An outdoor switch box, 125 x 80 mm at its open top with 5 mm corners and a 4 mm rim, needs a lid that keeps it to IP54 and can be taken off with a tool for wiring. The box offers four M3 threads, 6.5 mm long and open below, on a 114 x 69 mm rectangle. A rubber cord, 1.6 mm wide and 2.5 mm high, seals the joint: it runs 2.5 mm inside the outline, passes inside the four screws and wants 0.5 mm of squeeze. Wires bend up just above the joint. The box carries 250 V, so the lid must be earthed through its screws although both are painted. The plan is 3,000 a year.

The cord's path round the screws would be slow to mill, and 3,000 a year pays for a die, so the lid is pressure die cast in A380 and powder coated.

It is 15 mm high with a 3 mm roof, which leaves 12 mm inside for the wires. The walls are 5 mm thick at the joint, because the cord's groove is 2.6 mm wide and needs metal on both sides. The groove is 2 mm deep: the cord stands 0.5 mm proud, and the faces then meet metal to metal. Draft is 1° outside and 1.5° inside.

The screws stand in solid corners outside the seal, so their holes need no sealing. Each has a cored pocket, 7 mm wide and 5 mm deep, which sinks the head and has room for a serrated washer that bites through the coat and earths the lid.

CAD program (FreeCAD, mm):

```python
"""Box lid."""

import math

import FreeCAD as App
import Part
from FreeCAD import Vector

WALL_DRAFT = 1
BOX_L = 125
BOX_W = 80
LID_H = 15
BOX_CORNER = 5
BOX_WALL, LID_WALL, FLOOR = 4, 5, 3
LID_SCREW_INSET, LID_POCKET = 5.5, (7, 5)
CORNER_BOSS = 12.5
CORD_INSET = 2.5
CORD_GROOVE = (2.6, 2)


def corners_of(length, width):
    return [(a * length / 2, b * width / 2) for a, b in ((1, 1), (-1, 1), (-1, -1), (1, -1))]


LID_HOLES = corners_of(BOX_L - 2 * LID_SCREW_INSET, BOX_W - 2 * LID_SCREW_INSET)


def turned(*profile):
    points = [Vector(x, 0, z) for x, z in profile]
    face = Part.Face(Part.makePolygon(points + points[:1]))
    return face.revolve(Vector(0, 0, 0), Vector(0, 0, 1), 360)


def rounded(corners, z):
    """Closed wire at height z, from right-angled corners (x, y, radius)."""
    points = [Vector(x, y, z) for x, y, r in corners]
    arcs = []
    for i, p in enumerate(points):
        r = corners[i][2]
        start = p + (points[i - 1] - p).normalize() * r
        end = p + (points[(i + 1) % len(points)] - p).normalize() * r
        centre = start + end - p
        arcs.append((start, centre + (p - centre).normalize() * r, end))
    edges = []
    for i, (start, middle, end) in enumerate(arcs):
        edges.append(Part.LineSegment(arcs[i - 1][2], start).toShape())
        edges.append(Part.Arc(start, middle, end).toShape())
    return Part.Wire(edges)


def box_outline(inset, z):
    """The outside of the box, inset from its size at the seam."""
    corners = corners_of(BOX_L - 2 * inset, BOX_W - 2 * inset)
    return rounded([(x, y, BOX_CORNER - inset) for x, y in corners], z)


def box_room(inset, z):
    """The outline at the seam, inset from the outside, which passes inside the four lid screws."""
    x1, y1 = BOX_L / 2 - inset, BOX_W / 2 - inset
    x2, y2 = x1 - (CORNER_BOSS - BOX_WALL), y1 - (CORNER_BOSS - BOX_WALL)
    outer, inner = 6.5 - inset, inset + 1.5
    return rounded([
        (x1, y2, outer), (x2, y2, inner), (x2, y1, outer),
        (-x2, y1, outer), (-x2, y2, inner), (-x1, y2, outer),
        (-x1, -y2, outer), (-x2, -y2, inner), (-x2, -y1, outer),
        (x2, -y1, outer), (x2, -y2, inner), (x1, -y2, outer),
    ], z)


def box_shell(height, wall):
    """Box or lid, open upward, with the seam at this height."""
    slope = height * math.tan(math.radians(WALL_DRAFT))
    shell = Part.makeLoft([box_outline(0, height), box_outline(slope, 0)], True, True)
    shell = shell.makeFillet(1, [e for e in shell.Edges if e.CenterOfMass.z < 0.01])

    slope = (height - FLOOR) * math.tan(math.radians(1.5))
    room = Part.makeLoft([box_room(wall, height), box_room(wall + slope, FLOOR)], True, True)
    room = room.makeFillet(1, [e for e in room.Edges if e.CenterOfMass.z < FLOOR + 0.01])
    return shell.cut(room)


def cord(width, height, taper=0):
    slope = height * math.tan(math.radians(taper))
    outside, inside = CORD_INSET - width / 2, CORD_INSET + width / 2
    body = Part.makeLoft([box_room(outside, 0), box_room(outside + slope, height)], True, True)
    core = Part.makeLoft([box_room(inside, 0), box_room(inside - slope, height)], True, True)
    return body.cut(core)


turn_over = App.Placement(Vector(0, 0, LID_H), App.Rotation(Vector(1, 0, 0), 180))
lid = box_shell(LID_H, LID_WALL).transformed(turn_over.toMatrix())
lid = lid.cut(cord(*CORD_GROOVE, 4))
r, floor = LID_POCKET[0] / 2, LID_H - LID_POCKET[1]
# cored, with draft
hole = turned((0, 0), (1.7, 0), (2.1, floor), (r - 0.3, floor), (r, LID_H), (0, LID_H))
for x, y in LID_HOLES:
    lid = lid.cut(hole.translated(Vector(x, y, 0)))

result = lid
Part.show(result)
```
